This link turns on a robot's waist and carries its shoulder; 400 a year. Datum: waist axis and the link's underside; X forward, Y left, Z up, in mm.

- Below: reducer, 182 pilot, eight M10 on 202. Its gear is 164 over the teeth and spans Z 25 to 43.
- Waist motor at (-25, -100), shaft down, face at Z 70: 110 pilot, four M8 on 145. Its pinion is 50 over the teeth, down to Z 23, and the screw in its end reaches Z 12.
- Shoulder axis along Y at X 150, Z 215. Reducer on the left, face at Y 65: 186 pilot, twelve M8 on 204. Motor from the right, face at Y 25: 110 pilot, four M8 on 145.
- Lip seal 75 × 8 above the gear.
- Cables rise on the waist axis and leave to the left near X -77, Z 126.
- One M12 lifting eye.
- Upper arm: stays left of Y 69 and swings from 90° back to 160° forward of upright. Its stop is a block with two crush cups, let 8 into the face at Y 65 and held by an M12 at X 73, Z 104. In an overrun a cup pushes with up to 75 kN, 132 from the shoulder axis.
- Waist stop: a bush from below at (127, 0), with a 20 seat and an M12.
- Cover over the motors, three M5; floor plate under it, three M5 at Z 70; mastering fixture, two M8 in a face at Y 131.

Loads: 3,000 N·m about the shoulder, 3,530 N·m tilting in an emergency stop. Iron dust outside.

Two drives at right angles, a gear room and a cable room have to sit in one stiff body, so I cast it. It lies close to the waist, where weight costs little torque, and cast iron gives stiffness and good threads cheaply. Sand casting suits 400 a year; the piece is cast on its side, with a core for the motors' room.

The deck holds the waist drive. Its gear room is 170 mm across and the pinion's 56, 3 mm clear of the teeth. The reducer's seat and the pinion's room run 4 mm into each other, so no thin skin of iron is left between them.

At the shoulder, a 19 mm web stands between the reducer's seat and the motor's face, both bored on one axis. The hood behind is open to the right, so the motors go in from there, and has a 10 mm back wall with a window for the cables. A lip round the opening takes a cover. The eye's seat is milled on top of the shoulder.

CAD program (CadQuery, mm):

```python
"""Turret. The link's underside, Z 0 in the brief, lies at Z 310 here; X and Y are the same."""

import math
import cadquery as cq

SHOULDER = (150, 525)
PITCH = {3: 0.5, 4: 0.7, 5: 0.8, 6: 1, 8: 1.25, 10: 1.5, 12: 1.75, 16: 2}
TAP_DRILL = {3: 2.5, 4: 3.3, 5: 4.2, 6: 5, 8: 6.8, 10: 8.5, 12: 10.2, 16: 14}
DRILL_POINT = 0.18
DRAFT = 0.02
STOCK = 3  # on the faces of a casting that are machined
LEAD_IN = 0.5
PLAY = 0.04  # comes off a pilot or a shaft that slides in
MARK_WIDTH, MARK_DEPTH = 2, 2  # zero marks: two grooves stand in line across each joint when it is at 0


def apart(module, teeth_a, teeth_b):
    return module * (teeth_a + teeth_b) / 2


CENTRE = ((0, 0),)
ACROSS = {"X": ("YZ", 1), "Y": ("XZ", -1), "Z": ("XY", 1)}  # the plane square to each axis, and the way its normal points
ALONG = {"Y": "XY", "Z": "XZ"}  # the plane of a turned section


def spot(axis, w, u=0, v=0):
    return {"X": (w, u, v), "Y": (u, w, v), "Z": (u, v, w)}[axis]


def polar(r, angle, centre=(0, 0)):
    return centre[0] + r * math.cos(math.radians(angle)), centre[1] + r * math.sin(math.radians(angle))


def bearing_of(a, b):
    return math.degrees(math.atan2(b[1] - a[1], b[0] - a[0]))


def ring(d, count, start=0, centre=(0, 0)):
    return [polar(d / 2, start + 360 * k / count, centre) for k in range(count)]


def shifted(points, by):
    return [(u + by[0], v + by[1]) for u, v in points]


def corners(*points):
    """An outline from an anticlockwise polygon (u, v, radius), as circles (u, v, r); r is negative in a hollow corner."""
    circles = []
    for a, b, c in zip(points[-1:] + points[:-1], points, points[1:] + points[:1]):
        turn = (bearing_of(b, c) - bearing_of(a, b) + 180) % 360 - 180
        r = math.copysign(b[2], turn)
        circles.append((*polar(r / math.cos(math.radians(turn / 2)), bearing_of(a, b) + turn / 2 + 90, b), r))
    return circles


def oblong(u0, u1, v0, v1, r):
    return corners((u0, v0, r), (u1, v0, r), (u1, v1, r), (u0, v1, r))


def mark(near, far, angle, centre=(0, 0)):
    return [(*polar(r, angle, centre), MARK_WIDTH / 2) for r in (near, far)]


def inset(circles, by):
    return [(u, v, r - by) for u, v, r in circles]


def flank(a, b):
    """The outward direction of the straight that runs from circle a to circle b."""
    return bearing_of(a, b) - math.degrees(math.acos((a[2] - b[2]) / math.dist(a[:2], b[:2])))


def arcs(circles):
    """Start, middle and end of the arc that the outline makes on each of its circles."""
    found = []
    for a, b, c in zip(circles[-1:] + circles[:-1], circles, circles[1:] + circles[:1]):
        sweep_angle = (flank(b, c) - flank(a, b)) % math.copysign(360, b[2])
        found.append([polar(b[2], flank(a, b) + sweep_angle * t, b) for t in (0, 0.5, 1)])
    return found


def profile(axis, w, circles):
    (start, middle, end), *others = arcs(circles)
    wire = cq.Workplane(ACROSS[axis][0], origin=spot(axis, w)).moveTo(*start).threePointArc(middle, end)
    for start, middle, end in others:
        wire = wire.lineTo(*start).threePointArc(middle, end)
    return wire.close()


def slab(axis, circles, a, b):
    """A rounded outline, extruded from a to b."""
    return profile(axis, a, circles).extrude(ACROSS[axis][1] * (b - a))


def prism(axis, points, a, b):
    """A polygon, extruded from a to b."""
    plane, way = ACROSS[axis]
    return cq.Workplane(plane, origin=spot(axis, a)).polyline(points).close().extrude(way * (b - a))


def brick(x0, x1, y0, y1, z0, z1):
    return cq.Workplane().box(x1 - x0, y1 - y0, z1 - z0, centered=False).translate((x0, y0, z0))


def between(a, b, t):
    """The level that lies the share t of the way from level a to level b."""
    return a[0] + (b[0] - a[0]) * t, [tuple(p + (q - p) * t for p, q in zip(c, d)) for c, d in zip(a[1], b[1])]


def tapered(axis, *levels):
    """A loft through levels (w, outline) or (w, outline, blend). A blend rounds the crease there over that length; at an end it rounds the edge."""
    runs = []
    for k, (w, circles, *blend) in enumerate(levels):
        here = (w, circles)
        if not blend or not blend[0]:
            runs.append([here])
            continue
        a, b = [between(here, levels[n], blend[0] / abs(levels[n][0] - w)) if 0 <= n < len(levels) else (w, inset(circles, blend[0])) for n in (k - 1, k + 1)]
        runs.append([a, between(here, between(a, b, 0.5), 0.56), b])
    wires = [[profile(axis, *step).val() for step in run] for run in runs]
    spans = [run for run in wires if len(run) > 1] + [[a[-1], b[0]] for a, b in zip(wires, wires[1:])]
    return cq.Workplane().newObject([cq.Solid.makeLoft(span, len(span) == 2) for span in spans]).combine()


def drafted(axis, circles, a, b, parting, edges=(0, 0), slope=DRAFT):
    """An outline, true at the parting, that leans in toward a and b, where its edges may be rounded."""
    steps = [(a, edges[0]), *[(parting, 0)] * (min(a, b) < parting < max(a, b)), (b, edges[1])]
    return tapered(axis, *[(w, inset(circles, slope * abs(w - parting)), blend) for w, blend in steps])


def turned(axis, points, at=CENTRE):
    """A section of points (diameter, w), revolved about the axis at each place."""
    section = cq.Workplane(ALONG[axis]).polyline([(d / 2, w) for d, w in points]).close()
    solid = section.revolve(360, (0, 0), (0, 1)).val()
    return cq.Workplane().newObject([solid.moved(cq.Location(cq.Vector(*spot(axis, 0, *p)))) for p in at])


def bore(axis, d, a, b, at=CENTRE):
    return turned(axis, [(0, a), (d, a), (d, b), (0, b)], at)


def seat(axis, d, mouth, floor, at=CENTRE):
    """A fitting bore with a lead-in chamfer."""
    lead = math.copysign(LEAD_IN, floor - mouth)
    return turned(axis, [(0, mouth), (d + 2 * LEAD_IN, mouth), (d, mouth + lead), (d, floor), (0, floor)], at)


def tapped(axis, m, mouth, end, at):
    """A blind thread, with its core hole three pitches deeper."""
    core, way = TAP_DRILL[m], math.copysign(1, end - mouth)
    floor = end + way * 3 * PITCH[m]
    return turned(axis, [(0, mouth), (m, mouth), (m, end), (core, end), (core, floor), (0, floor + way * DRILL_POINT * core)], at)


MOTOR_PILOT_D, MOTOR_CIRCLE = 110, 145
MOTOR_PILOT = 3
J1_PILOT_D, J1_SCREW, J1_CASE_HOLES = 182, 10, ring(202, 8, 8.5)
J2_PILOT_D, J2_PILOT, J2_SCREW, J2_CASE_HOLES = 186, 20, 8, ring(204, 12, 10)
J1_SEAL_BORE, J1_SEAL_OUTSIDE, J1_SEAL_WIDTH = 60, 75, 8
CLIP_REACH = 21  # from the screw to the loop's middle
J1_STOP_R = 127
STOP_SPIGOT = 5
BUFFER_D = 20
TURRET_UNDER, DECK_TOP, DECK_CROWN, LEDGE = 310, 380, 386, 352
DRUM_R = 145
HOOD = [(*SHOULDER, DRUM_R), (-42, 528, 40), (-98, 462, 30), (-122, 311, 6), (130, 311, 6)]
HOOD_RIM, HOOD_BACK, HOOD_WALL, BACK_WALL = -25, 46, 11, 10
J2_FACE, J2_MOTOR_FACE, J2_MOTOR_SPOT = 65, 25, 184
J2_FACING = 2 * DRUM_R + 40  # takes in the whole path of the upper arm's stop lug
DECK = [(0, 0, 130), (-73, -149, 20), (23, -149, 20), (117, -62, 18), (40, 0, 100), (119, 48, 16)]
DECK_RELIEF = corners((89, 64, 3), (170, 64, 3), (170, 150, 3), (57, 150, 3))  # lets the upper arm swing right down
GEAR_MODULE, J1_WHEEL_TEETH, J1_PINION_TEETH = 2, 80, 23
J1_MOTOR_AT = polar(apart(GEAR_MODULE, J1_WHEEL_TEETH, J1_PINION_TEETH), 256)
J1_MOTOR_SEAT = oblong(-108, 60, -260, -30, 41)
J1_ROOM_D = 170
J1_ROOM_TOP = 357
J1_SEAT_TOP, J1_PINION_ROOM = 324, (56, 320)  # the two bores run 4 into each other, above the O-ring's track
CABLE_WINDOW = oblong(-106, -48, 410, 462, 11)
TONGUE_X = -77
TONGUE_Z = 410
TONGUE_SCREWS = [(TONGUE_X + u, TONGUE_Z - 18) for u in (-24, 24)]
TURRET_POST = (-CLIP_REACH, 485)
MASTER_HALF, MASTER_FACE, MASTER_SCREW = 42, 131, [(0, 338), (-29, 338)]  # seat of the mastering fixture
MASTER_PAD = oblong(-MASTER_HALF, MASTER_HALF, TURRET_UNDER - 2, LEDGE - 1.5, 4)
GUSSET = ((HOOD_BACK - 6, oblong(-12, 16, 340, 432, 4)), (118, oblong(-10, 14, 342, 351, 3)))
CHIN = oblong(170, 222, 368, 410, 4)
CHIN_SCREW = [(215, 402)]
J2_STOP_AT = 235
J2_STOP_SPLAY = 24
J2_STOP_BACK = 31
J2_STOP_SPAN, J2_STOP_SOLE, J2_STOP_PLAY = (120, 150), 57, 0.05  # the shoulder's stop block: its radii from the shoulder axis; the Y of its sole; its play in the pocket
EYEBOLT_AT = (SHOULDER[0], 42)
EYEBOLT_SEAT = 667
J1_GREASE, J1_GREASE_SEAT = [(-22, 70), (-37, 66)], 383  # inlet and vent
COVER_WALL = 3
COVER_SLOPE = 0.05
LIP = 17
LIP_SCREW = 10
LIP_PLAY, LIP_PAD = 1, 16  # a cover clears its cast lip, and bears on a pad at each screw
FLOOR_EDGE = HOOD_RIM - LIP
FLOOR_SCREWS = [(-103, -70), (52, -130), (115, -62)]
TURRET_COVER_SCREWS = ((0, 0, 0), (0, 90, 0), (2, 180, 40))  # circle of the outline, direction, distance on along the straight
J1_MARK = mark(-2, 14, 90, (0, TURRET_UNDER))
J2_MARK = mark(120, 145, 0, SHOULDER)


def motor_screws(at=(0, 0)):
    return ring(MOTOR_CIRCLE, 4, 45, at)


def cover_lip(rim, y, picks):
    """The lip of a casting over which a motor cover slides."""
    wall = COVER_WALL - 2 * COVER_SLOPE + PLAY
    lip = drafted("Y", inset(rim, wall + LIP_PLAY), y + 2, y - LIP, y + 2, slope=COVER_SLOPE)
    pads = turned("Y", [(0, y + 2), (2 * LIP_PAD, y + 2), (2 * (LIP_PAD - COVER_SLOPE * (LIP + 2)), y - LIP), (0, y - LIP)], [on_rim(rim, pick, wall + LIP_PAD) for pick in picks])
    return lip.union(pads)


def on_rim(rim, pick, inside):
    k, angle, along = pick
    return polar(along, angle + 90, polar(rim[k][2] - inside, angle, rim[k]))


def cover_screws(rim, y, picks):
    """The places of a motor cover's screws, on its outside and square to it."""
    return [cq.Plane(origin=spot("Y", y - LIP_SCREW, *on_rim(rim, pick, COVER_SLOPE * LIP_SCREW)), xDir=None, normal=spot("Y", -COVER_SLOPE, *polar(1, pick[1]))) for pick in picks]


def zero_mark(axis, outline, face, way):
    return slab(axis, outline, face, face + way * MARK_DEPTH)


def pierced(planes, d, depth):
    return cq.Workplane().newObject([cq.Workplane(plane).circle(d / 2).extrude(depth, both=True).val() for plane in planes])


TURRET_RIM = [*HOOD[:3], (-116, 317, 12), (127, 317, 12)]
TURRET_COVER_PLACES = cover_screws(TURRET_RIM, HOOD_RIM, TURRET_COVER_SCREWS)
LIP_HOLE = 16
DECK_SIDE = [(0, TURRET_UNDER - 5.4), (140, TURRET_UNDER - 2.6), (140, LEDGE - 1), (90, LEDGE), (73, DECK_CROWN - 1.6), (0, DECK_CROWN), (-175, DECK_CROWN - 3.5), (-175, TURRET_UNDER - 1.9)]
STOP_WEDGE = corners(*[(r, way * (r * math.tan(math.radians(J2_STOP_SPLAY)) - J2_STOP_BACK / math.cos(math.radians(J2_STOP_SPLAY))), 5.5)
                       for way in (-1, 1) for r in J2_STOP_SPAN[::-way]])
J2_STOP_POCKET = [(*polar(v, J2_STOP_AT + 90, polar(u, J2_STOP_AT, SHOULDER)), r + J2_STOP_PLAY) for u, v, r in STOP_WEDGE]
J2_STOP_SCREW = [polar(sum(J2_STOP_SPAN) / 2, J2_STOP_AT, SHOULDER)]


def turret_outside():
    deck = (
        slab("Z", DECK, 290, 400)
        .intersect(prism("X", DECK_SIDE, -200, 200))
        .cut(slab("Z", DECK_RELIEF, 280, 400))
    )
    behind = [(*SHOULDER, -DRUM_R + 1.5), (110, 720, 10), (-200, 720, 10), (-200, 280, 10), (-12, 280, 10)]
    return (
        drafted("Y", HOOD, HOOD_RIM, J2_FACE + STOCK, 0)
        .cut(drafted("Y", behind, HOOD_BACK, J2_FACE + 10, HOOD_BACK, slope=-DRAFT))
        .union(cover_lip(TURRET_RIM, HOOD_RIM, TURRET_COVER_SCREWS))
        .union(deck)
        .union(tapered("Y", *GUSSET))
        .union(drafted("Y", MASTER_PAD, 110, MASTER_FACE + STOCK, 110))
        .union(drafted("Y", CHIN, -10, 55, 0, (2, 2)))
    )


def turret_room():
    """The motors' room under the hood. Between the two lengths of lip it opens wider, for the J1 motor's screws."""
    return (
        slab("Y", inset(TURRET_RIM, HOOD_WALL), HOOD_RIM - LIP - 1, HOOD_BACK - BACK_WALL)
        .union(brick(-100, 70, HOOD_RIM - LIP - 1, HOOD_RIM, 440, 700))
        .cut(bore("Y", 2 * DRUM_R + 10, J2_MOTOR_FACE - STOCK, HOOD_BACK, [SHOULDER]))
        .cut(prism("X", [(-60, 280), (60, 280), (60, DECK_CROWN + 0.5), (-60, DECK_CROWN - 1.9)], -200, 300))
    )


def grease_port(axis, mouth, face, end, at):
    """A spot face, an M6 thread and the passage behind it."""
    thread_end = face + math.copysign(10, end - face)
    return turned(axis, [(0, mouth), (14, mouth), (14, face), (6, face), (6, thread_end), (TAP_DRILL[6], thread_end), (TAP_DRILL[6], end), (0, end)], at)


piece = (
    turret_outside()
    .cut(turret_room())
    .cut(brick(-200, 300, -200, 200, 280, TURRET_UNDER))
    .cut(bore("Y", J2_FACING, J2_FACE, J2_FACE + 80, [SHOULDER]))
)

# waist: reducer seat, gear room, seal and motor
piece = (
    piece
    .cut(seat("Z", J1_PILOT_D, TURRET_UNDER, J1_SEAT_TOP))
    .cut(bore("Z", J1_ROOM_D, TURRET_UNDER, J1_ROOM_TOP))
    .cut(seat("Z", J1_SEAL_OUTSIDE, J1_ROOM_TOP, J1_ROOM_TOP + J1_SEAL_WIDTH))
    .cut(bore("Z", J1_SEAL_BORE + 3, J1_ROOM_TOP, DECK_CROWN + 2))
    .cut(tapped("Z", J1_SCREW, TURRET_UNDER, TURRET_UNDER + 22, J1_CASE_HOLES))
    .cut(seat("Z", BUFFER_D, TURRET_UNDER, TURRET_UNDER + STOP_SPIGOT, [(J1_STOP_R, 0)]))
    .cut(tapped("Z", 12, TURRET_UNDER + STOP_SPIGOT, TURRET_UNDER + STOP_SPIGOT + 20, [(J1_STOP_R, 0)]))
    .cut(slab("Y", inset(MASTER_PAD, -2), MASTER_FACE, MASTER_FACE + STOCK))
    .cut(tapped("Y", 8, MASTER_FACE, MASTER_FACE - 12, MASTER_SCREW))
    .cut(zero_mark("Y", J1_MARK, MASTER_FACE, -1))
    .cut(slab("Z", J1_MOTOR_SEAT, DECK_TOP, DECK_TOP + 20))
    .cut(brick(-200, 200, -200, FLOOR_EDGE, DECK_TOP, DECK_CROWN))
    .cut(seat("Z", MOTOR_PILOT_D, DECK_TOP, DECK_TOP - MOTOR_PILOT - 1, [J1_MOTOR_AT]))
    .cut(bore("Z", *J1_PINION_ROOM, DECK_TOP, [J1_MOTOR_AT]))
    .cut(tapped("Z", 8, DECK_TOP, DECK_TOP - 15, motor_screws(J1_MOTOR_AT)))
    .cut(tapped("Z", 5, DECK_TOP, DECK_TOP - 11, FLOOR_SCREWS))
    .cut(grease_port("Z", DECK_CROWN + 1, J1_GREASE_SEAT, J1_ROOM_TOP, J1_GREASE))
)

# shoulder: reducer seat and motor
piece = (
    piece
    .cut(seat("Y", J2_PILOT_D, J2_FACE, J2_FACE - J2_PILOT - 1, [SHOULDER]))
    .cut(tapped("Y", J2_SCREW, J2_FACE, J2_FACE - 17, shifted(J2_CASE_HOLES, SHOULDER)))
    .cut(slab("Y", J2_STOP_POCKET, J2_STOP_SOLE, J2_FACE + STOCK))
    .cut(tapped("Y", 12, J2_STOP_SOLE, J2_STOP_SOLE - 23, J2_STOP_SCREW))
    .cut(tapped("Y", 6, J2_FACE, J2_FACE - 12, CHIN_SCREW))
    .cut(zero_mark("Y", J2_MARK, J2_FACE, -1))
    .cut(bore("Y", J2_MOTOR_SPOT, J2_MOTOR_FACE - STOCK - 1, J2_MOTOR_FACE, [SHOULDER]))
    .cut(seat("Y", MOTOR_PILOT_D, J2_MOTOR_FACE, J2_FACE, [SHOULDER]))
    .cut(tapped("Y", 8, J2_MOTOR_FACE, J2_MOTOR_FACE + 13, motor_screws(SHOULDER)))
)

# harness, cover and eyebolt
piece = (
    piece
    .cut(slab("Y", CABLE_WINDOW, HOOD_BACK - 11, HOOD_BACK + 1))
    .cut(bore("Y", 6, HOOD_BACK - BACK_WALL, HOOD_BACK, [*TONGUE_SCREWS, TURRET_POST]))
    .cut(pierced(TURRET_COVER_PLACES, 5, LIP_HOLE))
    .cut(bore("Z", 32, EYEBOLT_SEAT, 700, [EYEBOLT_AT]))
    .cut(tapped("Z", 12, EYEBOLT_SEAT, EYEBOLT_SEAT - 24, [EYEBOLT_AT]))
)

result = piece
```
